- Joins the two rods of a toy crane's boom strut to the boom.
- Datum: the yoke's pivot, a fixed 2.02 mm steel pin between two boom lugs whose inner faces are 21 mm apart. It swings about 7° on the pin, with very little play.
- Rods lie at y ±5, square to the pin. Their tips are 1.4 mm in diameter, 1.5 mm over the rolled knurl, and 5 mm long, with a 1 mm taper up to the 2 mm shank. They are pressed in and must not pull out.
- At the steepest boom, two barrel mouths 5.6 mm across stand 9.5 mm from the pivot, and the yoke has to stop against them.
- The boom's top lattice lies 4.6 mm below the pivot.
- Carries up to 28 N in push or pull while the boom is being moved, plus whatever a child adds at the stop.
- 50,000 a year.

The shape follows the load path: a round bar on the pin, with two stub posts reaching back to the rods. Loads are small and nothing slides fast, so ABS will do. It also takes a pressed knurl well.

The bar is 4.8 mm thick and 20 mm long, 0.5 mm clear of each lug, and passes 2.2 mm above the lattice. Its bore is 2.1 mm, so the pivot has only 0.08 mm of play and the boom doesn't feel slack.

The posts are 4.7 mm across at the pivot and taper slightly. They end 9.5 mm out, and these flat ends are what the barrels meet at the steepest boom. Each has a 1.4 mm socket, 6.4 mm deep, with a cone at its mouth for the rod's shoulder. About 2 mm of material remains between socket and cross bore. The cavity forms the sockets, and two slides form the bore.

The part in FreeCAD (millimetres):

```python
"""Strut yoke, with its origin on the pivot.

The posts are drawn pointing down (-Z); on the crane they point back along the strut.
"""

from math import radians, tan

import FreeCAD as App
import Part
from FreeCAD import Vector

DRAFT = 1
PIN = 2
SNUG = 0.1
YOKE_HALF = 10
STRUT_Y = 5
ROD = 2
SOCKET = 9.5
ROD_TIP = 1.4
SOCKET_DEEP = 6


def cross(y, d):
    """A round bar or hole along y."""
    return Part.makeCylinder(d / 2, 2 * y, Vector(0, -y, 0), Vector(0, 1, 0))


# A drafted boss with the rod's socket in its end
post = Part.makeCone(
    4.7 / 2 - SOCKET * tan(radians(DRAFT)), 4.7 / 2, SOCKET, Vector(0, STRUT_Y, -SOCKET)
)
post = post.cut(Part.makeCone(ROD / 2, ROD_TIP / 2, 1, Vector(0, STRUT_Y, -SOCKET)))
post = post.cut(
    Part.makeCylinder(ROD_TIP / 2, SOCKET_DEEP + 0.4 - 1, Vector(0, STRUT_Y, -SOCKET + 1))
)

yoke = (
    cross(YOKE_HALF, 4.8)
    .fuse(post)
    .fuse(post.mirror(Vector(0, 0, 0), Vector(0, 1, 0)))
    .cut(cross(20, PIN + SNUG))
    .removeSplitter()
)

result = yoke
Part.show(result)
```
